Whenever a recliner drive lowers its load, this piece turns with the lead screw and rubs on a bronze drum, with the full 1,000 N (1,500 N at peak) pressing them together. The screw's shoulder is the datum: from there its seat is 10 mm in diameter with two flats 8.5 mm apart that run on for 1.7 mm, the drum's rubbing face is a ring of 15 mm inside and 22 mm outside diameter, and the gear wheel leaves a recess of 22.8 mm diameter round the seat. Friction of up to 1.7 N m must reach the screw, in grease, at 336 rpm and 10% duty; 100,000 pieces a year.

The bronze should be the partner that wears, so this face has to be hard and smooth. C45 strip is stamped, hardened and then tumbled. One stroke of a compound die pierces and blanks the disc, which keeps the hole central to the edge.

The disc is 22 mm in diameter, which covers the whole rubbing ring and leaves 0.4 mm to the recess. The ring has 203 mm², so the full push gives 4.9 MPa. The disc is 2 mm thick, so it stands 0.3 mm proud of its seat and the drum meets the disc, not the seat's end.

The hole repeats the screw's seat with 0.08 mm play all round. The two flats carry the friction torque, and the play lets the disc settle flat on the drum. Both faces are alike, so it can't be fitted the wrong way round.

The part in CadQuery (millimetres):

```python
"""Brake disc."""

import cadquery as cq

SCREW_D = 14
SEAT_FLATS = 8.5
DISC_D, DISC_T, DISC_SEAT_D, DISC_PLAY = 22, 2, 10, 0.08


def keyed_hole(d, play, depth):
    """A hole of that diameter with two flats, wider all round by play than the screw."""
    flats = cq.Workplane("XY").rect(SEAT_FLATS + 2 * play, SCREW_D).extrude(depth)
    return cq.Workplane("XY").circle(d / 2 + play).extrude(depth).intersect(flats)


disc = (
    cq.Workplane("XY")
    .circle(DISC_D / 2)
    .extrude(DISC_T)
    .cut(keyed_hole(DISC_SEAT_D, DISC_PLAY, DISC_T))
)

result = disc
```
